A glass code disc, 44 mm across with a 20 mm bore and 1 mm thick, has to turn with a motor shaft at up to 3,000 rpm. Take the shaft's end face as datum, outward positive. The shaft end is 12.98 mm in diameter for 6 mm back, has an M3 thread in its centre, and a 2 mm dowel 4.25 mm off centre that stands out 2 mm and fixes the angle. The disc's rear face belongs at 5.35 mm; two read heads, opposite each other, look at its front from 8.1 mm, and the mean of their angles is used. A fixed boss 33 mm across ends at -5.8 mm. The M3 screw has an 8 mm hexagon head 4 mm high, tightened with a socket. The disc is glued, after its tracks are centred under a microscope. The place reaches about 95 °C; 6,000 a year.

Run-out of the disc becomes angle error in each read head. The mean of the two is free of it, but a disc that wobbles also changes their gap, so bore and disc seat should be true to each other. I turn the hub from 6061-T6 bar and finish the disc's seat while the hub is held on its own stem.

A 13 mm bore goes 5 mm over the shaft, so the hub stops 0.8 mm short of the fixed boss. A 2.8 mm web rests on the shaft's end and takes the screw. The dowel enters it through a 2.05 mm hole and stays 0.8 mm below the screw's seat.

The disc lies on a 28 mm flange, 2 mm thick, which gives a glue ring 4 mm wide. The spigot inside the disc is 19.94 mm, so there is 0.06 mm of play for centring the tracks before the glue sets. The spigot ends level with the disc's front, well clear of the read heads. A 14 mm recess leaves room for the socket round the hexagon.

CAD program (CadQuery, mm):

```python
"""Disc hub. z = 0 is its rear end, 5 mm behind the shaft's end face, and z runs outward."""

import cadquery as cq

PLAY = 0.03  # off the spigot's radius
CLEAR = {2.5: 2.9, 3: 3.4, 4: 4.5, 5: 5.5, 6: 6.6, 8: 9}
FLANGE_T = 18
FRAME_L = 75
BRACKET_L = 29.5
COVER_L = 44
SEAT_H = 7
SPACER_T = 8
BRACKET_Z = FLANGE_T + FRAME_L
COVER_Z = BRACKET_Z + BRACKET_L
SPACER_Z = COVER_Z + COVER_L + SEAT_H
CAP_Z = SPACER_Z + SPACER_T
PIN_PLAY = 0.05
TAIL_D = 13
TAIL_TO = 184.5
TAIL_PIN_D = 2
TAIL_PIN_R = 4.25
DISC_HUB_D, DISC_HUB_BORE_L, DISC_HUB_WEB, DISC_FLANGE_D, DISC_FLANGE_T, SOCKET_ROOM_D = 18, 5, 2.8, 28, 2, 14
CODE_DISC_BORE = 20
CODE_DISC_T = 1
CHIP_H = 0.9
READ_GAP = 1.75
CARRIER_H = 12
BOARD_Z = CAP_Z + CARRIER_H
DISC_HUB_Z = TAIL_TO - DISC_HUB_BORE_L
DISC_SEAT = BOARD_Z - CHIP_H - READ_GAP - CODE_DISC_T - DISC_HUB_Z

DISC_HUB_L, DISC_SPIGOT_R, SCREW_SEAT = DISC_SEAT + CODE_DISC_T, CODE_DISC_BORE / 2 - PLAY, DISC_HUB_BORE_L + DISC_HUB_WEB
DISC_HUB_OUTSIDE = [(DISC_HUB_D / 2 - 0.3, 0), (DISC_HUB_D / 2, 0.3), (DISC_HUB_D / 2, DISC_SEAT - DISC_FLANGE_T), (DISC_FLANGE_D / 2, DISC_SEAT - DISC_FLANGE_T), (DISC_FLANGE_D / 2, DISC_SEAT),
                    (DISC_SPIGOT_R, DISC_SEAT), (DISC_SPIGOT_R, DISC_HUB_L - 0.3), (DISC_SPIGOT_R - 0.3, DISC_HUB_L)]
DISC_HUB_BORE = [(TAIL_D / 2 + 0.3, 0), (TAIL_D / 2, 0.3), (TAIL_D / 2, DISC_HUB_BORE_L), (CLEAR[3] / 2, DISC_HUB_BORE_L)]
SCREW_RECESS = [(SOCKET_ROOM_D / 2 + 0.3, DISC_HUB_L), (SOCKET_ROOM_D / 2, DISC_HUB_L - 0.3), (SOCKET_ROOM_D / 2, SCREW_SEAT), (CLEAR[3] / 2, SCREW_SEAT)]

hub = (
    cq.Workplane("XZ")
    .polyline([*DISC_HUB_OUTSIDE, *SCREW_RECESS, *DISC_HUB_BORE[::-1]])
    .close()
    .revolve(360, (0, 0), (0, 1))
)
pin_hole = cq.Workplane("XY").moveTo(TAIL_PIN_R, 0).circle((TAIL_PIN_D + PIN_PLAY) / 2).extrude(DISC_HUB_L)

result = hub.cut(pin_hole)
```
